This hub joins a 340 mm handwheel to the screw spindle that moves a lifter's hanging pin.

1. Datum: the hub's shoulder, which faces a fixed cap. The cap is 16 mm thick there, with a bore of 36 in which the hub turns.
2. Behind the cap, a thrust washer with a bore of 20.2 lies between the hub's end and the spindle's shoulder. The parts need a little end play.
3. The spindle's shank is 19.94 in diameter and ends 62 mm outside the datum. A 6 mm cross pin joins it to the hub, 25 outside the datum.
4. Three round spokes, 14 in diameter, are welded on 50 outside the datum.
5. Torque up to 34 N m; thrust up to 7 kN either way.
6. 25 a year.

Everything here shares one axis, so the hub is turned in one piece. S235 is strong enough and welds easily to the spokes.

The neck is 35.9 in diameter, which gives 0.1 mm of play in the cap. It is 16.4 long in a 16 mm cap, so the wheel keeps 0.4 mm of end play and can't bind when the spindle is drawn up. The bore is reamed to 20 for the shank.

Outside, the hub is 60 in diameter and 62 long, level with the shank's end. The spokes cover 43 to 57 mm from the shoulder, so the cross pin's hole at 25 stays 15 mm clear of them and of their heat. At 34 N m the pin sees 34,000 / 20 = 1,700 N on each shear plane. The 7 kN thrust adds 3,500 N, still light for a 6 mm spring pin.

The model, in FreeCAD:

```python
"""Wheel hub. Its neck runs in the cap, and it is pinned to the spindle. The origin is at its shoulder."""

import FreeCAD as App
import Part
from FreeCAD import Vector

CAP_T = 12
CAP_SPIGOT_L = 4
CAP_BORE = 36
SPINDLE_SHANK_D = 20
CROSS_PIN_D, CROSS_PIN_AT = 6, 25
HUB_D, HUB_L, HUB_FIT, HUB_PLAY = 60, 62, 0.1, 0.4
Y = Vector(0, 1, 0)


def turned(*profile):
    """Half the section of a round piece, as (radius, z)."""
    points = [Vector(x, 0, z) for x, z in profile]
    return Part.Face(Part.makePolygon(points + points[:1]))


HUB_NECK_L = CAP_T + CAP_SPIGOT_L + HUB_PLAY

r, neck, bore = HUB_D / 2, (CAP_BORE - HUB_FIT) / 2, SPINDLE_SHANK_D / 2
section = turned((bore, -HUB_L), (r - 2, -HUB_L), (r, 2 - HUB_L), (r, 0), (neck, 0), (neck, HUB_NECK_L - 0.5), (neck - 0.5, HUB_NECK_L), (bore, HUB_NECK_L))
hub = section.revolve(Vector(0, 0, 0), Vector(0, 0, 1), 360)
hub = hub.cut(Part.makeCylinder(CROSS_PIN_D / 2, 2 * HUB_D, Vector(0, -HUB_D, -CROSS_PIN_AT), Y))

result = hub
Part.show(result)
```
